The front wheel of a tracked robot runs free on a fixed axle, held at one end only. Heights are from the floor of the hub's bore.

- Hub: 5 mm bore, open at 11 mm. An M3 set screw enters from the side at 5.5 mm.
- Wheel: two dry plastic bushes of 5.04 mm bore. Their outer flange faces lie at 11.2 and 32.2 mm; each flange is 10 mm across and each bush 3.5 mm long.
- The axle keeps the wheel on and takes its side thrust, with 0.2 mm of play at the outer flange.
- Worst load: 14 N across the axle at the outer bush.
- It must come out again after the set screw has been tightened hard.
- Indoor use, handled by pupils; 4,000 a year.

A headed pin suits the job: the barrel carries the bushes and the head retains the wheel. I turn it from free-cutting steel and nickel-plate it against rust.

The barrel is 4.96 mm across, which gives 0.08 mm of running clearance in the bushes. Its 32.4 mm length puts the head 0.2 mm beyond the outer flange. The head is 10 mm across, to match the flange, and 1.5 mm thick.

Bending is greatest at the hub's mouth, 19.5 mm from the middle of the outer bush: 14 x 19.5 / 12 mm³ = 23 MPa. At the upper edge of the set screw's groove, 7.1 mm up, the moment has fallen to 7.1/11 but the section is only 7.3 mm³, which gives 24 MPa. Both are far below what this steel can take.

A groove 3.2 mm wide and 4.2 mm in diameter receives the set screw. Any burr it raises stays below the barrel's surface, so the axle still slides out. A small 60° centre hole in the foot, 2.12 mm across at the mouth, supports the slender bar during turning. In a bare 90° cone a 60° lathe centre would bear only on its tip. That tip reaches 1.84 mm in, so a 1 mm pilot, 2.3 mm deep from the foot, keeps it clear and still ends 1.6 mm short of the groove.

The part in build123d (millimetres):

```python
"""Idler axle."""

from build123d import *

TRACK_Y = 92.2
DISC_T = 2
DISC_GAP = 16
DISC_OUT = TRACK_Y + DISC_GAP / 2 + DISC_T
POST_D = 4.96
POST_HEAD_D = 10
POST_HEAD_T = 1.5
POST_CHAMFER = 0.3
HEAD_CHAMFER = 0.3
CENTRE_D = 2.12  # 60° centre hole: its mouth
CENTRE_L = 0.97  # length of its cone
PILOT_D = 1
PILOT_L = 2.3  # from the foot; clears the lathe centre's tip
BUSH_FLANGE_T = 0.5
END_PLAY = 0.2
HUB_FLOOR = 7.5
GROOVE_AT = 5.5
GROOVE_W = 3.2
GROOVE_D = 4.2
SHEET_T = 2
WALL_Y = 65
WALL_IN = WALL_Y - SHEET_T
UP = (Align.CENTER, Align.CENTER, Align.MIN)
CUT = Mode.SUBTRACT
AXLE_FOOT = WALL_IN + HUB_FLOOR
AXLE_L = DISC_OUT + BUSH_FLANGE_T + END_PLAY - AXLE_FOOT


def post(length):
    """A barrel with a plain head; its foot stands on z = 0."""
    with BuildPart() as part:
        Cylinder(POST_D / 2, length, align=UP)
        with Locations((0, 0, length)):
            Cylinder(POST_HEAD_D / 2, POST_HEAD_T, align=UP)
        chamfer(part.edges().group_by(Axis.Z)[-1], HEAD_CHAMFER)
        chamfer(part.edges().group_by(Axis.Z)[0], POST_CHAMFER)
    return part.part


blank = post(AXLE_L)
with BuildPart() as axle:
    add(blank)
    with BuildSketch(Plane.XY.offset(GROOVE_AT)):
        Circle(POST_D)
        Circle(GROOVE_D / 2, mode=CUT)
    extrude(amount=GROOVE_W / 2, both=True, mode=CUT)
    Cone(CENTRE_D / 2, PILOT_D / 2, CENTRE_L, align=UP, mode=CUT)
    Cylinder(PILOT_D / 2, PILOT_L, align=UP, mode=CUT)

result = axle.part
```
